This is the outboard half of a drone arm's folding joint. Datum: the split between the halves, on the arm's axis, outboard positive.

- Inboard half: a tongue 14 mm wide, reaching 6.5 mm round an upright 6 mm dowel, 30 long, that turns in it. The dowel is 11.5 mm to one side of the axis. The arm folds 105 degrees to that side and must stop there.
- Locking collar: bears on a 1:10 taper, 42 mm across at the split and wider outboard; its mouth ends at +20. With the arm folded, its mouth (44.6 to 48 mm across) stops at -11.5 and must hold the arm.
- Arm: carbon tube 35 x 1.5 mm, starting at +32.
- Leads: through an 18 mm bush, 20 long, 6.5 mm off the axis away from the dowel.

The rotor pushes up with 165 N at +542. Outdoors, wet. 360 a year.

The rotor puts 165 N x 0.542 m = 89 N m across the split, and the collar's taper carries it. Taper, ring and spigot must run true to each other, so the part is turned from 7075 and its ears are milled afterwards. The collar is hard anodised and the taper greased, so they slide without galling. In the wet, bare 7075 would corrode where it touches the carbon tube, so the milled fork is given an anodised coat of 10 µm, and the tube's end is bedded in glue against the ring. The coat adds about 10 µm to the taper's diameter, which would shift the collar by 0.1 mm, so the taper is turned that much smaller and comes to size over the coat. The dowel holes are reamed last, to keep their fit. That leaves them bare, so the dowel is greased before it is pressed in.

The spigot is 31.75 mm across and 40 mm long, which leaves 0.25 mm on the diameter for glue, with a 4 mm cross pin as a second hold. Its bore is 27 mm. At its root the stress is 165 x 510 / 1,499 = 56 MPa.

A slot of 14.1 mm takes the tongue. The dowel is tight in the ears, reamed in line to 5.98 mm. The slot's floor lies 9.4 mm outboard of the split, where it meets the tongue at 105 degrees and is the stop. A curved groove, 2.5 mm wide, receives the collar's mouth when the arm is folded. The 18 mm lead hole runs 26 mm deep and opens into the bore.

CAD program (CadQuery, mm):

```python
"""Hinge fork, laid on its side: x runs outboard from the split, z toward the side that the arm folds to, and the upright dowel lies along y."""

import math
import cadquery as cq

GLUE = 0.25  # on the diameter of bonded tube joints
ARM_D = 35
ARM_WALL = 1.5
ARM_START = 390
SPIGOT_L = 40
CROSS_PIN = 4
HINGE_R, FOLD = 358, 105
PIN_D = 6
PIN_Z = 11.5
KNUCKLE = 6.5
PIN_TIGHT = PIN_D - 0.02  # reamed after anodising
FORK_GAP = 14.1
HINGE_FILLET = 3.2
TAPER = 1 / 10
SPLIT_D = 42  # the taper's size over its anodised coat
SEAT_END = 22
THREAD_PITCH = 3
FOLD_COS, FOLD_SIN = math.cos(math.radians(FOLD)), math.sin(math.radians(FOLD))
FORK_DEPTH = (KNUCKLE - (SPLIT_D / 2 - PIN_Z) * FOLD_COS) / (FOLD_SIN + TAPER / 2 * FOLD_COS)
FORK_SPIGOT, FORK_BORE, FORK_BORE_START = ARM_D - 2 * ARM_WALL - GLUE, 27, 20
RING_D, RING_END = 38, ARM_START - HINGE_R
WAY_D = 18
WAY_Z = -6.5
WAY_DEPTH = 26
COLLAR_D = 48
COLLAR_MOUTH = 20
STOW_TURNS = 10.5
STOW_D, STOW_W, STOW_FLOOR = 46.1, 2.5, COLLAR_MOUTH - STOW_TURNS * THREAD_PITCH + 0.2  # the groove in the folded fork that the collar's mouth enters


def polar(radius, angle):
    return radius * math.cos(math.radians(angle)), radius * math.sin(math.radians(angle))


def spun(points):
    """A body of revolution from (diameter, length) points."""
    return cq.Workplane("XZ").polyline([(x, d / 2) for d, x in points]).close().revolve(360, (0, 0, 0), (1, 0, 0))


def on_taper(x):
    return SPLIT_D + TAPER * x, x


NOSE = KNUCKLE + 0.5
BEYOND = COLLAR_D / 2


def ear_line():
    """An ear of the fork and the butt face below it, seen from the side."""
    reach = math.sqrt((KNUCKLE + HINGE_FILLET) ** 2 - HINGE_FILLET ** 2)
    share = KNUCKLE / (KNUCKLE + HINGE_FILLET)
    touch = (-HINGE_FILLET * share, PIN_Z - reach * share)
    brow_x, brow_z = polar(KNUCKLE, 135)
    brow_z += PIN_Z
    mid_x, mid_z = polar(HINGE_FILLET, math.degrees(math.atan2(reach, HINGE_FILLET)) / 2)
    return (
        cq.Workplane("XZ")
        .moveTo(brow_x + 7, brow_z + 7)
        .lineTo(brow_x, brow_z)
        .threePointArc((-KNUCKLE, PIN_Z), touch)
        .threePointArc((mid_x - HINGE_FILLET, PIN_Z - reach + mid_z), (0, PIN_Z - reach))
        .lineTo(0, -BEYOND)
    )


def waste(line, *corners):
    """What lies beyond an open line, closed through these corners."""
    for corner in corners:
        line = line.lineTo(*corner)
    return line.close().extrude(BEYOND, both=True)


def cable_way(side):
    """A hole drilled from the split toward this side."""
    points = ((0, -NOSE), (WAY_D, -NOSE), (WAY_D, WAY_DEPTH), (0, WAY_DEPTH + 0.3 * WAY_D))
    return spun([(d, side * x) for d, x in points]).translate((0, 0, WAY_Z))


FORK_BACK = RING_END + SPIGOT_L
FORK_BARREL_SIDE = [(SPLIT_D - 3.5, -NOSE), on_taper(1 - KNUCKLE), on_taper(SEAT_END)]
FORK_SPIGOT_SIDE = [
    (on_taper(SEAT_END)[0] - 2, SEAT_END + 1),
    (RING_D, SEAT_END + 1),
    (RING_D, RING_END - 0.5),
    (RING_D - 1, RING_END),
    (FORK_SPIGOT, RING_END),
    (FORK_SPIGOT, FORK_BACK - 1),
    (FORK_SPIGOT - 1.2, FORK_BACK),
]
STOW = cq.Location((0, 0, PIN_Z), (0, FOLD, 0)) * cq.Location((STOW_FLOOR, 0, -PIN_Z), (0, -90, 0))  # on the groove's floor, looking along the collar of a folded arm

fork = spun([(0, -NOSE), *FORK_BARREL_SIDE, *FORK_SPIGOT_SIDE, (FORK_BORE, FORK_BACK), (FORK_BORE, FORK_BORE_START), (0, FORK_BORE_START)])
fork = fork.cut(waste(ear_line(), (-20, -BEYOND), (-20, 30)))
fork = fork.cut(cq.Workplane().box(30, FORK_GAP, 2 * BEYOND).translate((FORK_DEPTH - 15, 0, 0)))  # its floor is the stop when folded

groove = cq.Workplane().circle((STOW_D + STOW_W) / 2).circle((STOW_D - STOW_W) / 2).extrude(10)
fork = fork.cut(cq.Workplane(obj=groove.val().moved(STOW)))
fork = fork.cut(cable_way(1))
fork = fork.cut(cq.Workplane("XZ").moveTo(0, PIN_Z).circle(PIN_TIGHT / 2).extrude(BEYOND, both=True))
fork = fork.cut(cq.Workplane().moveTo(RING_END + SPIGOT_L / 2, 0).circle(CROSS_PIN / 2).extrude(BEYOND, both=True))

result = fork
```
